- Gives the screwed cover of a rudder servo something to hold, behind a thin plastic fin skin. 150 a year.
- Datum: centre of the cover; x along the servo's shaft, y across it.
- Cover: 44 × 44, with four 2 × 8 tapping screws at x, y = ±18. It lies in a skin opening of 44.8 × 44.8.
- The servo hangs from the cover and comes out with it. Its case fills x = −17 to 7 and y = ±11.4; its arm turns at x = 13, with a hub of 3.5 radius.
- Its mounting blocks and screw heads fill x = −4 to 5.7 and y = ±19.5.
- Load: 20 N from the pushrod, 12.7 above the cover's underside, in either direction.
- Vibration; the servo is removed now and then.

The skin is too thin for a thread, so the screws need wood under them. 6 mm plywood, laser-cut and glued in, gives a 2 × 8 screw 6 mm to bite in. The pushrod tips the cover with 20 × 12.7 / 36 = 7 N, shared by two screws, so pull-out is no worry. The pilots are 1.4.

Outside it is 56 × 56, which leaves nearly 6 mm of glue land under the skin all round the opening.

The window is two rectangles laid over each other. One, 35.5 × 27, passes case and arm. The other, 13 × 40.6, passes the wider mounting blocks with about 1 mm to spare. A single rectangle for both would be 35.5 × 40.6, and its corners would run into the screw holes at ±18. The cross shape keeps solid wood round each of them.

CAD program (CadQuery, mm):

```python
"""Fin servo frame."""

import cadquery as cq

THICK_PLY = 6
FIN_COVER = (44, 44)
FIN_COVER_SCREWS = (36, 36)
FRAME_LAP = 6
PILOT = 1.4


def box(x0, x1, y0, y1, radius):
    """A rectangle between these sizes, as thick as the ply."""
    return (
        cq.Workplane("XY")
        .center((x0 + x1) / 2, (y0 + y1) / 2)
        .rect(x1 - x0, y1 - y0)
        .extrude(THICK_PLY)
        .edges("|Z")
        .fillet(radius)
    )


size = FIN_COVER
screws = FIN_COVER_SCREWS

frame = (
    box(
        -size[0] / 2 - FRAME_LAP,
        size[0] / 2 + FRAME_LAP,
        -size[1] / 2 - FRAME_LAP,
        size[1] / 2 + FRAME_LAP,
        FRAME_LAP,
    )
    .faces(">Z")
    .workplane(origin=(0, 0, THICK_PLY))
    .rect(*screws, forConstruction=True)
    .vertices()
    .hole(PILOT)
    .cut(box(-18, 17.5, -13.5, 13.5, 1.5))
    .cut(box(-5.5, 7.5, -20.3, 20.3, 1))
)

result = frame
```
